Two service lids close the electronics hull of a firefighting robot, and each needs a seal that keeps out a metre of water and survives repeated opening. A lid is 570 x 512 mm with 12 mm corners, over a rim with a 522 x 464 mm opening of the same corner radius; M6 screws pass through spacer rings, 12 mm across and 3 mm high, which fix the gap between lid and rim. From the lid's middle the screws are at x ±45, ±160 and ±273 on both lines y ±244, at y ±45 and ±175 on the line x -273, and at y ±75 and ±160 on x 273. We build 100 robots, so 200 seals, a year.

The spacer rings settle the squeeze, not the fitter's torque. With a 3 mm gap I choose closed-cell foam 4.5 mm thick, so it is always pressed by a third. Solid rubber of that thickness would need far more force, and the lid would bow between screws that are up to 150 mm apart.

The gasket is one flat frame cut from sheet, without joints at the corners. It covers the full 24 mm land between the lid's edge and the opening.

The twenty holes are 12.5 mm, a slip over the rings. Each sits in the middle of the land and leaves 5.75 mm of foam on either side, so the seal runs unbroken both outside and inside the screws. The outer run is the one that keeps the water out, because the screws' tapped holes go right through the rim into the hull. Water that follows a screw must be stopped under its head.

CAD program (build123d, mm):

```python
"""Lid gasket."""

from build123d import *

GASKET_T = 4.5
LID_L = 570
LID_W = 512
LID_LAND = 24
LID_SCREWS = [(s * x, y) for s in (-1, 1) for x in (45, 160, 273) for y in (-244, 244)] + [(x, s * y) for s in (-1, 1) for x, y in ((-273, 45), (-273, 175), (273, 75), (273, 160))]  # none under the water pipes that run above the lids
CUT = Mode.SUBTRACT


def holes(d, places):
    """Round holes in the sketch that is being drawn."""
    with Locations(*places):
        Circle(d / 2, mode=CUT)


with BuildPart() as gasket:
    with BuildSketch():
        RectangleRounded(LID_L, LID_W, 12)
        RectangleRounded(LID_L - 2 * LID_LAND, LID_W - 2 * LID_LAND, 12, mode=CUT)
        holes(12.5, LID_SCREWS)  # for the spacer rings
    extrude(amount=GASKET_T)

result = gasket.part
```
